A 203.2 mm square steel tube forms the bridge of a gantry robot, and each of its ends must fasten removably to a flat plate 25 mm thick that reaches at least 155 mm above and below the tube's axis. Design the tube's end piece; 80 are needed a year. Its joint face must stand square to the guide seats along the tube, and the tube must stay vented during stress relief.

Take the tube's axis as datum, x across and y up. Moving brackets pass at |y| = 145 mm for x from −145 to 5, a moving plate passes at x = −144, and a drive starts at x = 160. The joint carries 6.2 kN down, 1.2 kNm of twist about the tube and 1.3 kNm about the vertical.

The space round the tube decides the outline: x from −122 to 146 mm and y within ±142 mm, which leaves 3 mm under the passing brackets. S235 plate is plasma-cut, welded on and stress-relieved. About 3 mm is then milled off the joint face in the same set-up as the guide seats, so that it comes out square to them; 16 mm remains.

Six M12 screws sit outside the tube, at (−15, ±122), (80, ±122) and (124, ±60). Their heads clear the tube by at least 11 mm, for weld and key. Weight and twist ask up to 3.3 kN of grip from a screw, or 22 kN of clamping at a friction of 0.15. The moment about the vertical adds at most 3.4 kN of pull.

Two 10 mm dowel holes, 244 mm apart, fix the position. A 110 mm hole in the middle vents the tube.

CAD program (build123d, mm):

```python
"""Bridge flange. Its face at z = 0 is milled square to the rail seats, in their set-up."""

from build123d import *

BOTH = (-1, 1)
CLEAR = {5: 5.5, 6: 6.6, 8: 9, 10: 11, 12: 13.5, 16: 17.5, 20: 22}
HEAD_CORNER = 12
WAY_D = 110  # vent hole in the middle
FLANGE = 16
BRIDGE_FLANGE = (-122, 146, 142)  # left, right, half height
FLANGE_HOLES = [(x, 122 * j) for x in (-15, 80) for j in BOTH] + [(124, 60 * j) for j in BOTH]
FLANGE_DOWELS = [(32, 122 * j) for j in BOTH]


def spots(at, points, z=0):
    return [at * Pos(x, y, z) for x, y in points]


HOME = Location()


def holes(places, d, depth):
    with Locations(*places):
        Hole(d / 2, depth)


def outline(points, r=0):
    with BuildSketch() as shape:
        Polygon(*points, align=None)
        if r:
            fillet(shape.vertices(), r)
    return shape.sketch


t = FLANGE
dowel_holes = 10

left, right, half = BRIDGE_FLANGE
with BuildPart() as flange:
    extrude(outline([(left, -half), (right, -half), (right, half), (left, half)], HEAD_CORNER), t)
    holes([Pos(0, 0, t)], WAY_D, t)  # vents the tube
    holes(spots(HOME, FLANGE_HOLES, t), CLEAR[12], t)
    holes(spots(HOME, FLANGE_DOWELS, t), dowel_holes, t)

result = flange.part
```
